- Shares one wire's pull among four finger straps in a toy hand, and slides back 24 mm.
- Datum: wire axis at the return spring's front end, at rest; x forward, z up.
- Wire: 1.5; its head, 3.4 across, pulls back from x = 3.2. It goes in from above and must not lift out in use.
- Spring: 8.7 outside, 7.3 inside; pushes forward 7 to 11 N.
- Straps: polypropylene, 5 x 0.55, arriving at z = -2.6, y = 26.5, 5, -18 and -40. Each needs a 5 mm lap.
- Palm: guide faces at y = ±9.6 below z = -4.8; runners at z = -4.8.
- Hand back: ribs at y = ±3.55 to ±4.65, down to z = 3.
- Room at rest: x to 45, y from -45 to 39.
- Load: 100 N on the wire; one blocked finger may take nearly all of it.
- 100,000 a year; no side cores.

The straps are polypropylene and have to be joined to the slider for good, so it is polypropylene too, and they weld.

The worst load is a strap blocked at the start of the stroke: 100 - 7 = 93 N at y = -40, which tries to twist the slider. A keel 44 mm long runs between the palm's guides and turns that into 93 x 40 / 44 = 85 N at its ends. With a friction of 0.3, a keel under 2 x 0.3 x 40 = 24 mm would jam. It is 18.8 mm wide, with 0.2 mm of play a side, and hollow.

The yoke spreads into a bar 9 mm long and 2 mm thick. Low fences on both sides of each lap place the strap for welding. The bar slides on the runners, 0.2 mm below it.

A slot in the 3.2 mm flange takes the wire from above. A slotted nose, 5 mm long, stands inside the spring, so the spring itself closes the slot. The mould parts on the yoke's upper face.

CAD program (FreeCAD, mm):

```python
"""Slider. A yoke for the four straps, on a keel that runs between the palm's guides. The spring bears behind its flange, the wire's head in front.

X is counted from the rear face of the toy's handle: the brief's datum is at x = 384 (SLIDER_REAR), y = 0, z = 0.
"""

import math
import FreeCAD as App
import Part
from FreeCAD import Vector

DRAFT = 1.5
RIB_DRAFT = 0.6
PLAY = 0.2
CORNER_R = 3
FOREARM = [(207, 29.7, 18.5), (217, 29.7, 18.5), (223.5, 23, 14), (338, 19.5, 11.7)]
ARM_END = FOREARM[-1][0]
WIRE_D = 1.5
WIRE_HEAD = 1
SPRING_FITTED = 53
SPRING_REAR = ARM_END - 7  # in a pocket of the arm's end
SLIDER_REAR = SPRING_REAR + SPRING_FITTED
YOKE_REAR, BAR_REAR, BAR_FRONT, BAR_Y, BAR_THICK = 408, 419, 428, (-44.2, 31.5), 2  # the slider spreads into a bar for the straps
STEM_HALF, CHEEK, CHEEK_TOP, KEEL, KEEL_HALF, KEEL_LEAD, WING = 4.8, 1.4, 2.8, -9, 9.4, 0.6, 11
FLANGE_THICK, FLANGE_HALF, FLANGE_TOP = 3.2, 3.2, 4.7
NOSE_LENGTH, NOSE_HALF = 5, 2.2  # the slider's slotted nose stands in the spring, which so shuts the wire in
FENCE = 1  # on both sides of each strap's end
WIRE_FRONT = SLIDER_REAR + FLANGE_THICK + WIRE_HEAD
HINGE_Z = 3  # the plane of the finger hinges; SHELF, the height of the straps' bed, is counted from it
SHELF = -5.6
STRAP_WIDTH = 5
STRAP_LAP = 5
STRAP_Y = {"Index": 26.5, "Middle": 5, "Ring": -18, "Little": -40}  # on the slider, in line with the fingers
SLIDER_TOP = HINGE_Z + SHELF
SLIDER_BOTTOM = SLIDER_TOP - BAR_THICK


def tan(degrees):
    return math.tan(math.radians(degrees))


def outline(points, z):
    return Part.makePolygon([Vector(x, y, z) for x, y in points + points[:1]])


def block(x0, x1, y0, y1, z0, z1, draft):
    """A box that has these sizes at z0, and narrows toward z1 by draft (widens, if that is negative)."""
    d = abs(z1 - z0) * tan(draft)
    start = outline([(x0, y0), (x1, y0), (x1, y1), (x0, y1)], z0)
    end = outline([(x0 + d, y0 + d), (x1 - d, y0 + d), (x1 - d, y1 - d), (x0 + d, y1 - d)], z1)
    return Part.makeLoft([start, end], True, True)


def nose_outline(z, inset):
    """The nose's plan with its rear corners chamfered, all sides moved inward by inset."""
    rear, front = SLIDER_REAR - NOSE_LENGTH + inset, SLIDER_REAR + NOSE_LENGTH - inset
    half = NOSE_HALF - inset
    lead = KEEL_LEAD - (2 - math.sqrt(2)) * inset
    return outline([(rear + lead, -half), (front, -half), (front, half), (rear + lead, half), (rear, half - lead), (rear, lead - half)], z)


slot, seat = WIRE_D / 2 + PLAY / 2, SLIDER_REAR + FLANGE_THICK - SLIDER_TOP * tan(RIB_DRAFT)

keel = block(SLIDER_REAR, BAR_FRONT, -KEEL_HALF, KEEL_HALF, SLIDER_BOTTOM, KEEL, RIB_DRAFT)
keel = keel.makeChamfer(KEEL_LEAD, [e for e in keel.Edges if e.CenterOfMass.z < KEEL + 0.01])
keel = keel.cut(block(SLIDER_REAR + CHEEK, BAR_FRONT - CHEEK, CHEEK - KEEL_HALF, KEEL_HALF - CHEEK, SLIDER_BOTTOM, KEEL, -RIB_DRAFT))

plan = outline([(SLIDER_REAR, -WING), (YOKE_REAR, -WING), (BAR_REAR, BAR_Y[0]), (BAR_FRONT, BAR_Y[0]), (BAR_FRONT, BAR_Y[1]), (BAR_REAR, BAR_Y[1]),
                (YOKE_REAR, WING), (SLIDER_REAR, WING)], SLIDER_BOTTOM)
yoke = Part.Face(plan).extrude(Vector(0, 0, BAR_THICK))
corners = [e for e in yoke.Edges
           if abs(e.Vertexes[0].Z - e.Vertexes[-1].Z) > BAR_THICK / 2 and e.CenterOfMass.x > SLIDER_REAR + 1]
yoke = yoke.makeFillet(CORNER_R, corners)

fences = []
bar_x = (BAR_REAR + BAR_FRONT) / 2
for strap_y in STRAP_Y.values():
    for side in (-1, 1):
        y = strap_y + side * (STRAP_WIDTH + 2 * PLAY + FENCE) / 2
        fences.append(block(bar_x - (STRAP_LAP + 1) / 2, bar_x + (STRAP_LAP + 1) / 2, y - FENCE / 2, y + FENCE / 2,
                            SLIDER_TOP, SLIDER_TOP + FENCE, DRAFT))

stem = block(SLIDER_REAR, YOKE_REAR, -STEM_HALF, STEM_HALF, SLIDER_TOP, CHEEK_TOP, RIB_DRAFT)
flange = block(SLIDER_REAR + 0.1, SLIDER_REAR + FLANGE_THICK - 0.1, -FLANGE_HALF, FLANGE_HALF, CHEEK_TOP, FLANGE_TOP, RIB_DRAFT)
nose = Part.makeLoft([nose_outline(SLIDER_TOP, 0), nose_outline(-SLIDER_TOP, -2 * SLIDER_TOP * tan(RIB_DRAFT))], True, True)

slider = keel.multiFuse([yoke] + fences + [stem, flange, nose]).removeSplitter()
slider = slider.cut(block(seat, YOKE_REAR + 1, CHEEK - STEM_HALF, STEM_HALF - CHEEK, SLIDER_TOP, CHEEK_TOP, -RIB_DRAFT))
slider = slider.cut(block(SLIDER_REAR - NOSE_LENGTH - 1, WIRE_FRONT - WIRE_HEAD / 2, -slot, slot, -slot, FLANGE_TOP + 1, -DRAFT))
slider = slider.cut(block(SLIDER_REAR - 1, WIRE_FRONT - WIRE_HEAD / 2, -slot, slot, FLANGE_TOP - 1.5, FLANGE_TOP + 1, -30))

result = slider.removeSplitter()
Part.show(result)
```
